- Holds a 20 mm gearmotor against turning inside the tubular housing of a prosthetic hand.
- Datum: the gearbox's end face, z = 0, on its axis.
- Gearbox: three M2 threads, 4 mm deep, at 7.75 mm radius, at 90, 210 and 330°.
- A coupling of 10.6 mm diameter turns on the gearbox shaft from z = 0.2 mm upward.
- Housing: 20 mm bore with two 3 mm round slots, centred 9.6 mm from the axis at 0 and 180°, open upward from z = 0.
- A fixed ring, 13 mm inside and 15 mm outside, stands over the plate from z = 2.15 mm. It keeps the plate down in the slots, but must not clamp it when the housing is closed.
- Torque to hold: 0.44 N m, either way.
- Greased surroundings, up to 60 °C.
- 1,000 a year.

The ring overhead leaves 2.15 mm, so the plate is 2 mm thick and nothing may stand on it. The screws are therefore countersunk: 4.6 mm sinks take M2 heads just under flush. The sinks are 1.2 mm deep and leave 0.8 mm of straight hole under each head. They just break into the bore and the rim at the top face, which does the plate itself no harm.

Two round lugs of 2.8 mm lie in the housing's slots with 0.1 mm of play a side. At 9.6 mm radius, 0.44 N m puts 440 / 19.2 = 23 N on each, little for 6061-T6. The 11.5 mm bore clears the turning coupling by 0.45 mm. The screw heads, up to 4.48 mm wide, reach through the broken sinks to 5.51 mm from the axis, and still clear it by 0.21 mm. Outward, such heads reach 9.99 mm, only 0.01 mm short of the housing's wall, which a small error in the threads' places uses up. The screws must therefore be picked with heads that measure 4.3 mm at most: these end at the plate's rim, at 9.9 mm, and leave 0.1 mm.

The outline is flat and has no fits, so it is laser-cut from 2 mm sheet. The three holes are drilled and countersunk in a jig.

The part in CadQuery (millimetres):

```python
"""Motor plate."""

from math import cos, radians, sin
import cadquery as cq


def polar(radius, angle, centre=(0, 0)):
    return centre[0] + radius * cos(radians(angle)), centre[1] + radius * sin(radians(angle))


MOTOR_D = 20
MOUNT_T = 2
MOUNT_BORE = 11.5
MOUNT_PLAY = 0.2
MOUNT_SINK_D = 4.6
MOUNT_SCREWS = [polar(7.75, angle) for angle in (90, 210, 330)]
LUGS, LUG_D = [polar(9.6, angle) for angle in (0, 180)], 3

lugs = (
    cq.Workplane("XY")
    .pushPoints(LUGS)
    .circle((LUG_D - MOUNT_PLAY) / 2)
    .extrude(MOUNT_T)
)

result = (
    cq.Workplane("XY")
    .circle((MOTOR_D - MOUNT_PLAY) / 2)
    .extrude(MOUNT_T)
    .union(lugs)
    .faces(">Z")
    .workplane(origin=(0, 0, MOUNT_T))
    .hole(MOUNT_BORE)
    .faces(">Z")
    .workplane(origin=(0, 0, MOUNT_T))
    .pushPoints(MOUNT_SCREWS)
    .cskHole(2.2, MOUNT_SINK_D, 90)
)
```
